This is the rear wall of a sealed boiler case, 395 mm wide and 700 high, and it hangs the whole boiler, 40 kg when full, on a plate already fixed to the wall. Measured from the wall, the case's centreline and its bottom edge, that plate is 320 wide and 1.5 thick and leans 30 degrees into the room; its top edge is 8.7 out and 705.4 up, and two tabs 34 wide, centred 108 to each side, stand 2.7 beyond it. The case's side walls have their inner faces 196.6 from the centreline, flanges of roof (679 to 699 up) and floor (3.5 to 18 up) lie on the part's front face 11 from the wall, and a heat exchanger seats there on M6 screws driven from the front at (-172, 285), (-172, 475), (60, 461) and (60, 381); 100,000 are needed a year.

The part has to hook on blind and take screws whose far side nobody can reach. I fold it from 1.2 mm DC01 steel, blanked and pierced first, and powder coat it after the case is welded.

The top edge folds back toward the wall at 30 degrees and ends in a 10 mm straight leg, so the weight draws the case against the wall. The lip is 332 wide. Two 36 mm windows let the tabs through with 1 mm each side, which centres the boiler.

Beside the windows 260 mm of lip remains in all. With 392 N acting at most 2.6 mm from the sheet's middle, the bending stress is 392 × 2.6 / (260 × 1.21²/6) = 16 MPa.

The side edges turn forward 15 mm for welding to the side walls, and the middle runs down to 3.5 mm to lap the floor's flange. Four 8.7 mm holes take M6 clinch nuts for the exchanger.

The model, in OpenSCAD:

```openscad
// Back.

$fn = 96;

WIDTH = 395;
HEIGHT = 700;
THIN = 0.91;
THICK = 1.21;
BEND_R = 2;
FLANGE = 15;
CORNER_GAP = 3.5;
INNER_X = WIDTH / 2 - THIN;
TOP_Z = HEIGHT - THIN;
FLOOR_Z = 18;
BACK_Y = -11;
LIP_WIDTH = 332;
LIP_Z = 707;
LIP_WINDOWS = [-108, 108];
WINDOW_WIDTH = 36;
HOOK_LEAN = 30;  // the lip is folded back to the wall, and hooks 10 deep over the wall plate
HOOK_LEG = 10;
HEAT_X = -56;
HEAT_Z = 255;
HEAT_MOUNTS = [[-116, 30], [-116, 220], [116, 206], [116, 126]];

BACK_MID = BACK_Y + THICK / 2;
HOOK = [BACK_Y + THICK + BEND_R, LIP_Z - THICK - BEND_R];  // y and z of the fold's axis
BACK_FLANGE_Z = [FLOOR_Z, TOP_Z - 2.5];
WINDOW_Z = HEIGHT + 2;
BACK_HOLES = [for (p = HEAT_MOUNTS) [HEAT_X + p[0], HEAT_Z + p[1]]];
BACK_CLINCH = 8.7;

OUTER_R = BEND_R + THICK;
ARC_STEPS = 40;
EPS = 0.01;

// The y and z of a point around the fold's axis, moved down along the hook's leg.
function hook_point(radius, angle, leg = 0) = [
    HOOK[0] + radius * cos(angle) + leg * sin(HOOK_LEAN),
    HOOK[1] + radius * sin(angle) - leg * cos(HOOK_LEAN)
];

// The angle of a step around the fold, from the wall to the hook's leg.
function fold_angle(i) = 180 + (HOOK_LEAN - 180) * i / ARC_STEPS;

// A block from the flanges' free edges to y, with its two corners at y rounded.
// extra lengthens it past the free edges and both ends.
module channel_block(half_width, y, radius, extra = 0) {
    z0 = BACK_FLANGE_Z[0] - extra;
    z1 = BACK_FLANGE_Z[1] + extra;
    y0 = BACK_Y - FLANGE - extra;
    translate([0, 0, z0])
        linear_extrude(z1 - z0)
            hull() {
                translate([-half_width, y0])
                    square([2 * half_width, y - radius - y0]);
                for (side = [-1, 1])
                    translate([side * (half_width - radius), y - radius])
                        circle(radius);
            }
}

// Where the wall plate's tabs come through.
module lip_windows(tilt) {
    for (x = LIP_WINDOWS)
        translate([x, BACK_MID, WINDOW_Z])
            rotate([tilt, 0, 0])
                translate([-WINDOW_WIDTH / 2, -10, 0])
                    cube([WINDOW_WIDTH, 20, 10]);
}

module flanged() {
    difference() {
        channel_block(INNER_X, BACK_Y + THICK, BEND_R + THICK);
        channel_block(INNER_X - THICK, BACK_Y, BEND_R, EPS);
    }
}

module lip() {
    rotate([90, 0, 90])
        linear_extrude(LIP_WIDTH, center = true)
            polygon(concat(
                [[BACK_Y, CORNER_GAP], [BACK_Y, HOOK[1]]],
                [for (i = [1:ARC_STEPS]) hook_point(OUTER_R, fold_angle(i))],
                [
                    hook_point(OUTER_R, HOOK_LEAN, HOOK_LEG),
                    hook_point(BEND_R, HOOK_LEAN, HOOK_LEG)
                ],
                [for (i = [ARC_STEPS:-1:1]) hook_point(BEND_R, fold_angle(i))],
                [[BACK_Y + THICK, HOOK[1]], [BACK_Y + THICK, CORNER_GAP]]
            ));
}

module back() {
    difference() {
        union() {
            flanged();
            lip();
        }
        lip_windows(HOOK_LEAN / 2);
        for (p = BACK_HOLES)
            translate([p[0], BACK_Y - EPS, p[1]])
                rotate([-90, 0, 0])
                    cylinder(d = BACK_CLINCH, h = 3 + EPS);
    }
}

back();
```
